The right front corner of a table robot rides on this roller, which drops over the table's edge and must then climb back up sideways, outer end first, from as much as 2.2 mm below its normal height. It turns on a fixed acetal stub, 2 mm thick and 3.4 mm long, whose axis is 3.5 mm above the table. From the stub's shoulder it is 5.2 mm to a fixed plastic wall that takes the side thrust. It carries a rubber tyre 7 mm across and 1.6 mm wide with a free bore of 4.5 mm, bears up to 0.5 N, and is made 50,000 times a year.

Climbing back decides the outer end. From a 6.4 mm flange the roller narrows in a cone to a tip of 1.6 mm. The tip's underside is 3.5 − 0.8 = 2.7 mm above the tyre's foot, so a roller hanging 2.2 mm low still meets the edge on its cone and rides up.

The tyre's seat is 4.8 mm across, 0.3 more than the tyre's bore, and 1.8 mm long. The flange behind it keeps the tyre from creeping toward the cone and stays 0.3 mm off the table.

The roller is 4.8 mm long, which leaves 0.4 mm of play between shoulder and wall. The small tip rubs on the wall, where friction has hardly any lever. The bore is 2.2 mm wide, blind and 3.4 mm deep, so the tip stays closed.

ABS carries 0.5 N easily and runs on the acetal stub. The mould parts at the flange's back, with the cone in one half and seat and bore in the other.

The part in CadQuery (millimetres):

```python
"""Guide roller, drawn standing: z = 0 is its inner end, which faces the stub's shoulder, and the tip points up."""

import cadquery as cq

BEARING_D = 2.2
END_PLAY = 0.2
LEAD_IN = 0.3
HUB_FLANGE = 0.5
GUIDE_SEAT_D = 4.8
GUIDE_TYRE_W = 1.6
GUIDE_FLANGE_D = 6.4
GUIDE_TIP_D = 1.6
GUIDE_L = 4.8
GUIDE_BORE_L = 3.4
GUIDE_SEAT_L = END_PLAY + GUIDE_TYRE_W


def turned(*corners):
    """A round piece from its half section, as radius and height."""
    return cq.Workplane("XZ").polyline(corners).close().revolve(360, (0, 0), (0, 1))


def blind_bore(diameter, floor):
    """A blind bore from z = 0 with a lead-in."""
    r = diameter / 2
    return turned((0, 0), (r + LEAD_IN, 0), (r, LEAD_IN), (r, floor), (0, floor))


# A seat for its tyre, a flange, and a short cone that climbs back over the table's edge. Its tip takes the side thrust
seat_r, flange_r = GUIDE_SEAT_D / 2, GUIDE_FLANGE_D / 2
roller = turned((0, 0), (seat_r - LEAD_IN, 0), (seat_r, LEAD_IN), (seat_r, GUIDE_SEAT_L), (flange_r, GUIDE_SEAT_L),
                (flange_r, GUIDE_SEAT_L + HUB_FLANGE), (GUIDE_TIP_D / 2, GUIDE_L), (0, GUIDE_L))

result = roller.cut(blind_bore(BEARING_D, GUIDE_BORE_L))
```
